- This lever holds down one side of a box's cover and lets go when its outer lip is pushed up with at most 12 N.
- Measure from the pivot axis: x outward, z up, y along the axis from mid-length; mm.
- Pivot: a 1.5 mm grooved pin enters each end by 5.1 and must grip. The cover's cheeks stand 44.3 apart there.
- Catch on the tray: edge at x 0.5, z −15, with a 40° ramp above it; it pulls with 13 N. The notch below is 16 wide. Nothing may go below z −17.5.
- Two springs, 4 across, at x 5, y ±15: lower ends at z 1.75, 4.8 N each when shut.
- The cover's roof at z 4.5 limits opening; its wall at x −5.9, z −4 can limit closing.
- Cleanroom, no grease, washed at 50 °C.
- 10,000 a year.

A hook that slides unlubricated over a ramp suits acetal. At 10,000 a year it is injection moulded, with slides for the spring pockets and pin holes.

A plate 43 mm long and 1.8 mm thick joins everything. The lip reaches x 9, so the springs at x 5 need 2 x 4.8 x 5 / 9 = 5.3 N to start moving. The catch's pull adds 13 x (0.5 + 0.2 x 15) / 9 = 5.1 N at a dry friction of 0.2, so the lip starts to move at about 10.4 N, within the 12 N. With a friction above 0.27 it would need more than 12 N, so measure the push on the first mouldings. A heel rests on the cover's wall and takes the preload when shut.

The hook hangs on a 12 mm tongue, which leaves 2 mm on each side in the notch. It reaches 2 mm past the catch's edge and ends at z −17. Its lower face slopes 40° to ride over the ramp, and its tip drops 0.2 mm to draw the cover down. The 13 N pull causes about 3.4 MPa in the tongue.

The 1.5 mm hole runs right through both 5 mm hubs, so worn levers come off by driving the pins inward.

The part in CadQuery (millimetres):

```python
"""Latch lever. Pivot along y; the lip points to +x, hook and heel to -x."""

from math import radians, tan
import cadquery as cq

RIB_DRAFT = 1
LEAST_DRAFT = 0.5
EDGE_R = 1.5
SMALL_R = 0.8
WIDTH = 170
FLOOR = 2.5
FLANGE_Z = 5.5
FLANGE_T = 2.5
PAST_CENTRE = 0.5  # the keeper's edge lies so far outside the pivot, so that a pull holds the hook shut
PIVOT_X, PIVOT_Z, PIN_D = 91, 23, 1.5
LEVER_L, LEVER_T, LEVER_TOP, LEVER_FOOT, LEVER_BACK, LIP, LIP_T = 43, 1.8, 3, -10, 2.5, 9, 2.7
PLATE_X, HUB_L, HUB_FOOT, RIB_T, HEEL_W, HEEL_H, HEEL_Z = 1, 5, -2.2, 1.5, 1.8, 4, -8
TONGUE_W, HOOK_BITE, HOOK_T, HOOK_LAND, RAMP_ANGLE, DRAW, DRAW_RUN = 12, 2, 2, 0.4, 40, 0.2, 0.8
SPRING_ARM = 5
SPRING_PITCH = 30
POCKET_D = 4.5
POCKET_DEEP = 1.25


def lean(height, angle):
    return height * tan(radians(angle))


FLANGE_TOP = FLANGE_Z + FLANGE_T
HOOK_TIP, HOOK_Z = PAST_CENTRE - HOOK_BITE, FLANGE_TOP - PIVOT_Z
HEEL = PIVOT_X - WIDTH / 2 - lean(PIVOT_Z + HEEL_Z + HEEL_H - FLOOR, LEAST_DRAFT)

front = cq.Plane(origin=(PLATE_X, 0, 0), xDir=(0, 1, 0), normal=(1, 0, 0))
back = cq.Plane(origin=(PLATE_X, 0, 0), xDir=(0, -1, 0), normal=(-1, 0, 0))
foot = HOOK_Z - HOOK_T
end, tongue = LEVER_L / 2, TONGUE_W / 2
rib, hub = end - RIB_T, end - HUB_L

# plate and tongue
plate = (
    cq.Workplane(front)
    .polyline([
        (-end, LEVER_TOP), (-end, LEVER_FOOT), (-tongue, LEVER_FOOT), (-tongue, foot),
        (tongue, foot), (tongue, LEVER_FOOT), (end, LEVER_FOOT), (end, LEVER_TOP),
    ])
    .close()
    .extrude(LEVER_T, taper=RIB_DRAFT)
)
# lip
lip = (
    cq.Workplane(front)
    .center(0, LEVER_TOP - LIP_T / 2)
    .rect(LEVER_L, LIP_T)
    .extrude(LIP - PLATE_X, taper=RIB_DRAFT)
)
lever = (
    plate.union(lip)
    .edges(cq.selectors.NearestToPointSelector((PLATE_X + LEVER_T, 0, LEVER_TOP - LIP_T)))
    .fillet(SMALL_R)
)

# back bar, hubs and end ribs
bar = (
    cq.Workplane(back)
    .polyline([
        (-end, LEVER_TOP), (-end, LEVER_FOOT), (-rib, LEVER_FOOT), (-rib, HUB_FOOT),
        (-hub, HUB_FOOT), (-hub, LEVER_TOP - LEVER_T), (hub, LEVER_TOP - LEVER_T), (hub, HUB_FOOT),
        (rib, HUB_FOOT), (rib, LEVER_FOOT), (end, LEVER_FOOT), (end, LEVER_TOP),
    ])
    .close()
    .extrude(PLATE_X + LEVER_BACK, taper=RIB_DRAFT)
)
lever = lever.union(bar).faces("<X").edges(">Z").fillet(EDGE_R)

# the springs hold this heel against the cover's wall
heel = (
    cq.Workplane(back)
    .center(0, HEEL_Z + HEEL_H / 2)
    .rect(HEEL_W, HEEL_H)
    .extrude(PLATE_X + HEEL, taper=RIB_DRAFT)
)

# hook: its ramp swings it out as the cover closes, its sloping tip draws the cover down, and its flat holds
nose = HOOK_Z - DRAW - HOOK_LAND
hook = (
    cq.Workplane("XZ")
    .polyline([
        (PLATE_X, foot), (PLATE_X, HOOK_Z), (HOOK_TIP + DRAW_RUN, HOOK_Z), (HOOK_TIP, HOOK_Z - DRAW),
        (HOOK_TIP, nose), (HOOK_TIP + lean(nose - foot, RAMP_ANGLE), foot),
    ])
    .close()
    .extrude(TONGUE_W / 2, both=True)
)
lever = lever.union(heel).union(hook)

pockets = (
    cq.Workplane("XY", origin=(SPRING_ARM, 0, LEVER_TOP))
    .pushPoints([(0, -SPRING_PITCH / 2), (0, SPRING_PITCH / 2)])
    .circle(POCKET_D / 2)
    .extrude(-POCKET_DEEP)
)
# right through, so that the pins can be driven out inward
pin = cq.Workplane("XZ").circle(PIN_D / 2).extrude(LEVER_L / 2, both=True)

result = lever.cut(pockets).cut(pin)
```
